At the top of a guide robot, one piece ties the two mast posts together and holds up the emergency stop button. Places are in mm from the mast's middle, seen from above.

- Posts: 20 wide and 40 deep, middles 80 to each side. Each has two M5 threads, 10 ahead and 10 behind.
- The stop button stands 82 behind the middle on two M4 spacers, 50 apart across. Its 19 mm body reaches down through this piece's level, with its leads below, and must lift out upward.
- Two antennas with M6 threaded stems, 42 to each side on the centre line.
- A visitor may strike the button with 250 N, straight down.
- The covers leave little height above the posts.
- Quantity: 20 a year.

Little height and a load held out behind the posts ask for a thin, strong plate: S355, 3 mm, cut flat by laser with no bends.

Each spacer passes on 125 N, 77 mm from the near corner of its post. Even if all of that lever bent the 55 mm wide strip beside the post, it would be 9.6 Nm on 55 × 3² / 6 = 82 mm³, about 115 MPa, a third of the yield strength.

The plate is therefore widest where it leaves the posts, and tapers toward the button. A strip 179 mm long and 40 mm deep covers both post ends and takes the four M5 screws and the antennas.

The tail ends in a fork. Its slot, 26.3 mm wide and open to the rear, lets the button's body hang through and lift out. The outline's corners are rounded 4 mm, all but the two at the slot's mouth, which stay square. It is tumbled and zinc plated.

The model, in FreeCAD:

```python
"""Mast cap. It ties the uprights, and its forked tail carries the stop button."""

import FreeCAD as App
import Part
from FreeCAD import Vector

STOP_Y = 82
STOP_HOLE = 22.3
STOP_SCREWS = 50
AL = 3
MAST_X = 80
MAST_W = 20
MAST_DEEP = 40
ANTENNA_X = 42
CLEAR = {2: 2.4, 3: 3.4, 4: 4.5, 5: 5.5, 6: 6.6}
SIDES = (1, -1)


def grid(w, h, centre=(0, 0)):
    return [(centre[0] + sx * w / 2, centre[1] + sy * h / 2) for sx in SIDES for sy in SIDES]


def pair(w, centre=(0, 0)):
    return [(centre[0] + sx * w / 2, centre[1]) for sx in SIDES]


def sized(spots, d):
    return [(x, y, d) for x, y in spots]


def discs(holes):
    """Faces for holes given as (x, y, diameter)."""
    return [Part.Face(Part.Wire(Part.makeCircle(d / 2, Vector(x, y, 0)))) for x, y, d in holes]


MAST_CORES = grid(2 * MAST_X, MAST_DEEP / 2)

# Plate and tail in one outline
half_w = (2 * MAST_X + MAST_W - 1) / 2
half_d = MAST_DEEP / 2
tail_x = STOP_SCREWS / 2 + 9
tail_y = STOP_Y + 9
corners = [
    (-half_w, -half_d),
    (half_w, -half_d),
    (half_w, half_d),
    (MAST_X, half_d),
    (tail_x, tail_y),
    (-tail_x, tail_y),
    (-MAST_X, half_d),
    (-half_w, half_d),
]
outline = Part.makePolygon([Vector(x, y, 0) for x, y in corners + corners[:1]])
cap = Part.Face(outline).extrude(Vector(0, 0, AL))
cap = cap.makeFillet(4, [e for e in cap.Edges if e.BoundBox.ZLength > AL / 2])

# Round-bottomed slot for the stop button, open at the end of the tail
r = (STOP_HOLE + 4) / 2
left, right = Vector(-r, STOP_Y, 0), Vector(r, STOP_Y, 0)
top_left, top_right = Vector(-r, STOP_Y + 20, 0), Vector(r, STOP_Y + 20, 0)
slot = Part.Wire([
    Part.Arc(left, Vector(0, STOP_Y - r, 0), right).toShape(),
    Part.LineSegment(right, top_right).toShape(),
    Part.LineSegment(top_right, top_left).toShape(),
    Part.LineSegment(top_left, left).toShape(),
])
cap = cap.cut(Part.Face(slot).extrude(Vector(0, 0, AL)))

holes = sized(MAST_CORES, CLEAR[5]) + sized(pair(2 * ANTENNA_X), CLEAR[6]) + sized(pair(STOP_SCREWS, (0, STOP_Y)), CLEAR[4])
cap = cap.cut([disc.extrude(Vector(0, 0, AL)) for disc in discs(holes)])

result = cap
Part.show(result)
```
